The hub is the rotating body of a 3 t drive wheel, with reduction gears inside it. Stations run along the wheel axis from the tread's middle, positive toward the motor.

- Outside: a cast polyurethane tread, 300 mm across and 110 mm wide, which must not creep sideways.
- Bearing, 190 mm outside, from −55 to −31. It carries 10.5 kN, and its outer ring turns under that load.
- Shaft seal, 180 mm outside, from −30 to −20.
- Ring gear, 221.9 mm outside, from −20 to 12. It drives the hub with up to 1,430 N m through twelve M6 screws of grade 10.9 on 206 mm, first at 15°, and two 8 mm dowels 208 mm apart at 0° and 180°.
- Pressed cover, 222.04 mm outside, from 12 to 50. It houses the wheel's second bearing, whose outer ring turns too, and brings that bearing's 18.9 kN into the hub.
- 200 a year, for dusty floors.

Everything that mates with the hub is round and coaxial, so it is turned from C45 tube. One deep 222 mm bore takes the ring gear and then the cover. Its floor, 35 mm thick, carries the blind M6 threads, 19 mm deep, and the dowel holes, 16 mm deep. At about 14 kN a screw, friction alone holds 12 × 14 × 0.12 × 0.103 = 2.1 kN m, above the 1,430 N m peak.

The bearing seat is 189.97 mm, a tight fit, because an outer ring that turns under load creeps in a loose one. A 176 mm shoulder parts it from the seal's seat.

Outside, the hub is 252 mm across over the middle 86 mm and slopes to 230 mm at both ends. The tread wraps over these slopes, which key it sideways. The middle also keeps 15 mm of wall round the bore and 24 mm of tread.

The part in CadQuery (millimetres):

```python
"""Hub. Its axis is Z, which points toward the motor, and z = 0 is its end face at station -55: z = station + 55."""

import math
import cadquery as cq

PITCH = {3: 0.5, 5: 0.8, 6: 1, 8: 1.25, 10: 1.5}
TAP_DRILL = {3: 2.5, 5: 4.2, 6: 5, 8: 6.8, 10: 8.5}
TIGHT = 0.03
LEAD_IN = 1
DOWEL = 8
WHEEL_W = 110
HUB_D, HUB_FACE, HUB_FLAT, HUB_BORE, HUB_SHOULDER = 252, 230, 86, 222, 176
HUB_X = -WHEEL_W / 2
MAIN_OUTSIDE, MAIN_WIDTH = 190, 24  # 61928-2RS, with C3 clearance for its tight seat
HUB_PCD = 206
HUB_SCREWS = 12
HUB_THREAD = 19
HUB_DOWEL_R = 104
HUB_DOWEL_DEPTH = 16
STUB_SEAL_OUTSIDE, STUB_SEAL_WIDTH = 180, 10
RING_2_X = -20


def polar(radius, angles):
    return [(radius * math.cos(math.radians(a)), radius * math.sin(math.radians(a))) for a in angles]


def around(diameter, count):
    """An even bolt circle whose holes straddle the x axis."""
    return polar(diameter / 2, [(k + 0.5) * 360 / count for k in range(count)])


HUB_DOWELS_AT = polar(HUB_DOWEL_R, (0, 180))


def profile(origin, *corners):
    """The (radius, z) points of a turned section, from its corners (diameter, station, chamfer if any)."""
    sharp, points = [(c[0] / 2, c[1] - origin) for c in corners], []
    for k, (corner, p) in enumerate(zip(corners, sharp)):
        if len(corner) == 2:
            points.append(p)
            continue
        for q in (sharp[k - 1], sharp[(k + 1) % len(sharp)]):
            share = corner[2] / math.dist(p, q)
            points.append((p[0] + share * (q[0] - p[0]), p[1] + share * (q[1] - p[1])))
    return points


def tapped(body, points, size, depth, drilled=None):
    """A blind thread, drilled three pitches deeper where there is room."""
    return (
        body.pushPoints(points).circle(size / 2).cutBlind(-depth)
        .pushPoints(points).circle(TAP_DRILL[size] / 2).cutBlind(-(drilled or depth + 3 * PITCH[size]))
    )


MAIN_END, MAIN_SEAT = HUB_X + MAIN_WIDTH, MAIN_OUTSIDE - TIGHT  # N7, since the outer rings turn under the load
STUB_SEAL_X = RING_2_X - STUB_SEAL_WIDTH
HUB = profile(HUB_X, (MAIN_SEAT, HUB_X, LEAD_IN), (HUB_FACE, HUB_X), (HUB_D, -HUB_FLAT / 2), (HUB_D, HUB_FLAT / 2), (HUB_FACE, -HUB_X),
              (HUB_BORE, -HUB_X, LEAD_IN), (HUB_BORE, RING_2_X), (STUB_SEAL_OUTSIDE, RING_2_X, LEAD_IN), (STUB_SEAL_OUTSIDE, STUB_SEAL_X),
              (HUB_SHOULDER, STUB_SEAL_X), (HUB_SHOULDER, MAIN_END), (MAIN_SEAT, MAIN_END))

hub = cq.Workplane("XZ").polyline(HUB).close().revolve(360, (0, 0, 0), (0, 1, 0))
hub = hub.copyWorkplane(cq.Workplane("XY", origin=(0, 0, RING_2_X - HUB_X)))
hub = tapped(hub, around(HUB_PCD, HUB_SCREWS), 6, HUB_THREAD)
hub = hub.pushPoints(HUB_DOWELS_AT).circle(DOWEL / 2).cutBlind(-HUB_DOWEL_DEPTH)

result = hub
```
